Three servo motors lie in the open top of a robot's elbow housing and need a cover against coolant mist and chips. With the elbow axis as datum, the housing's milled rim slopes down to the rear in two planes, through points 104 mm ahead and 300 up, 124 behind and 140 up, and 292 behind and 79 up; it is up to 240 mm wide, with walls 24 mm thick. The motors reach 87 mm to each side, 270 mm up and 68 mm to the rear, and their plugs go in from the rear, centred at up to 246 mm height; the cables go on to about 165 mm behind the axis, where they lie at up to 210 mm height. The cover is taken off for motor changes and moves with the arm; 400 a year are needed.

The motors stand nearly 80 mm above the sloping rim, so this is a deep hood rather than a plate. Sand-cast A356 keeps it light on a moving joint and forms the bent rim in one piece.

The roof is 289 mm above the axis. With a 5 mm wall that leaves about 14 mm over the motors. The sides stand 101 mm out and lean in by 1.5°, and leave about 7 mm beside the motors. The pattern is drawn square to the steep rim plane, which gives the sides 1.2° of draft; it can't be drawn straight up, as their rear parts widen upward by 2°. To the rear the hood falls in two slanted faces behind the cable bends. In front the rim rises to meet the roof, so no front wall is needed.

The flange is 6.5 to 7.5 mm thick and follows both rim planes, which meet at about 15°; both are milled. Fourteen M6 screws hold it, nine on the steep plane and five on the tail, and spot faces leave 5 mm under their heads. That many keep a long, bent gasket joint closed.

CAD program (build123d, mm):

```python
"""Elbow cover."""

import math
from collections import namedtuple
from functools import cache
from build123d import *

Screws = namedtuple("Screws", "size length z grip spots way sunk seat", defaults=(1, 0, None))
Bore = namedtuple("Bore", "frame z steps")


def both_sides(spots):
    return [*spots, *[(u, -v, *more) for u, v, *more in reversed(spots) if v]]


def grid(us, vs):
    return [(u, v) for u in us for v in vs]


LEFT = Rot(-90, 0, 0)
DOWN = Rot(180, 0, 0)
HERE = Location()
DRAFT = 1.2
CLEARANCE = {3: 3.4, 4: 4.5, 5: 5.5, 6: 6.6, 8: 9, 10: 11, 12: 13.5, 16: 17.5, 20: 24}
COUNTERBORE = {3: 6.5, 4: 8, 5: 10, 6: 11, 8: 15, 10: 18, 12: 20, 16: 26, 20: 44}
COVER_WALL = 5
ELBOW_HALF = 120
ELBOW_FRONT = 104
RIM = [(ELBOW_FRONT, 300), (-124, 140), (-292, 79)]  # the cover's seat, from the side
ELBOW_HOOD = [(100, 289), (-108, 289), (-157, 255), (-226, 120)]
ELBOW_HOOD_HALF = 101


def outline(corners):
    """A sketch through corners (u, v) or (u, v, radius)."""
    turn = sum(a[0] * b[1] - b[0] * a[1] for a, b in zip(corners, [*corners[1:], corners[0]]))
    with BuildSketch() as shape:
        Polygon(*[c[:2] for c in corners[::1 if turn > 0 else -1]], align=None)
        for u, v, *radius in corners:
            if any(radius):
                fillet(shape.vertices().sort_by_distance((u, v, 0))[0], radius[0])
    return shape.sketch


def prism(sketch, z0, z1, frame=HERE):
    with BuildPart() as solid:
        extrude(Pos(0, 0, z0) * sketch, z1 - z0, dir=(0, 0, 1))
    return frame * solid.part


def drafted(sketch, z0, z1, parting, edges=(0, 0), frame=HERE, draft=DRAFT):
    """A cast lump from z0 to z1 that is widest at the parting; edges are the radii round its two ends."""
    parting = min(max(parting, z0), z1)
    face = Pos(0, 0, parting) * sketch.face()
    with BuildPart() as lump:
        if z1 > parting:
            extrude(face, z1 - parting, taper=draft)
        if z0 < parting:
            extrude(-face, parting - z0, taper=draft)
        for end, radius in zip((0, -1), edges):
            if radius:
                fillet(lump.faces().sort_by(Axis.Z)[end].edges(), radius)
    return frame * lump.part


def side_view(corners):
    """A sketch for the frame LEFT from corners (x, z)."""
    return outline([(x, -z, *more) for x, z, *more in corners])


def side_plane(a, b, y=0, taper=0):
    """The face through corners a and b of an anticlockwise side view at y, which leans in toward the right by taper."""
    along = Vector(b[0] - a[0], 0, b[1] - a[1]).normalized()
    out = Vector(along.Z, -math.tan(math.radians(taper)), -along.X)
    return Plane((a[0], y, a[1]), along, out)


def plane_through(a, b, c):
    return Plane(a, z_dir=(Vector(b) - Vector(a)).cross(Vector(c) - Vector(a)))


def and_mirrored(plane):
    flip = lambda v: (v.X, -v.Y, v.Z)
    return [plane, Plane(flip(plane.origin), z_dir=flip(plane.z_dir))]


def faceted(planes, inset=0, radius=0):
    """The body behind all the planes, with rounded creases."""
    with BuildPart() as body:
        Box(2000, 2000, 2000)
        for plane in planes:
            split(bisect_by=plane.offset(-inset), keep=Keep.BOTTOM)
        if radius:
            fillet(body.edges(), radius)
    return body.part


def spun(points, frame=HERE):
    """A body of revolution about Z through points (radius, z)."""
    with BuildPart() as body:
        revolve(Plane.XZ * outline(points), Axis.Z)
    return frame * body.part


def bored(bore):
    """What a stepped bore takes away."""
    points, z = [(0, bore.z)], bore.z
    for diameter, end, *lead in bore.steps:
        way = math.copysign(1, end - z)
        points += [(diameter / 2 + lead[0], z), (diameter / 2, z + way * lead[0])] if lead else [(diameter / 2, z)]
        points.append((diameter / 2, z := end))
    return spun([*points, (0, z)], bore.frame)


def cut(*features):
    """Takes features, or lists of them, out of the part that is being built."""
    add([tool for feature in features for tool in (feature if isinstance(feature, list) else [feature])], mode=Mode.SUBTRACT, clean=False)


def seats(screws, frame=HERE):
    return [frame * Pos(u, v, screws.z) * (HERE if screws.way > 0 else DOWN) for u, v in screws.spots]


def clearance_holes(screws, *frames, past=1):
    steps = [(screws.seat or COUNTERBORE[screws.size], 0), (CLEARANCE[screws.size], -screws.grip - past)]
    hole = bored(Bore(HERE, screws.sunk, steps[not screws.sunk:2 if screws.grip else 1]))
    return [seat * hole for frame in frames or [HERE] for seat in seats(screws, frame)]


RIM_FACES = [side_plane(a, b) for a, b in zip(RIM, RIM[1:])]


@cache
def elbow_hood(inset):
    faces = [side_plane(a, b) for a, b in zip(ELBOW_HOOD, ELBOW_HOOD[1:])]
    faces += and_mirrored(Plane((0, ELBOW_HOOD_HALF, 170), z_dir=(0, 1, math.tan(math.radians(1.5)))))
    faces += and_mirrored(plane_through((-97, ELBOW_HOOD_HALF, 168), (-224, 84, 124), (-157, ELBOW_HOOD_HALF - 4, 255)))
    return faceted([*faces, Plane((130, 0, 0), z_dir=(1, 0, 0)), Plane((0, 0, 60), z_dir=(0, 0, -1))], inset, 3)


def under_rim(lift):
    return prism(side_view([(200, 0), (200, RIM[0][1] + lift), *[(x, z + lift) for x, z in RIM], (RIM[2][0], 0)]), -200, 200, LEFT)


RIM_PLAN = both_sides([(1, -86, 8), (62, 1 - ELBOW_HALF, 10), (278, 1 - ELBOW_HALF, 40), (451, -99, 8)])  # square to the front face of the rim


def elbow_cover_skin(stock=0):
    with BuildPart() as cover:
        add(drafted(outline(RIM_PLAN), -10, 70, 0, frame=Location(RIM_FACES[0])) & under_rim(8))
        add(elbow_hood(0))
        add(under_rim(-stock), mode=Mode.SUBTRACT)
    return cover.part


RIM_SCREWS = [Screws(6, 16, 5, 5, [*grid((19,), (-68, 0, 68)), *grid((68, 168, 262), (-110, 110))], sunk=3),
              Screws(6, 16, 5, 5, [*grid((84,), (-102, 102)), *grid((164,), (-88, 0, 88))], sunk=3)]

with BuildPart() as cover:
    add(elbow_cover_skin())
    cut(elbow_hood(COVER_WALL))
    for screws, face in zip(RIM_SCREWS, RIM_FACES):
        cut(clearance_holes(screws, Location(face)))

result = cover.part
```
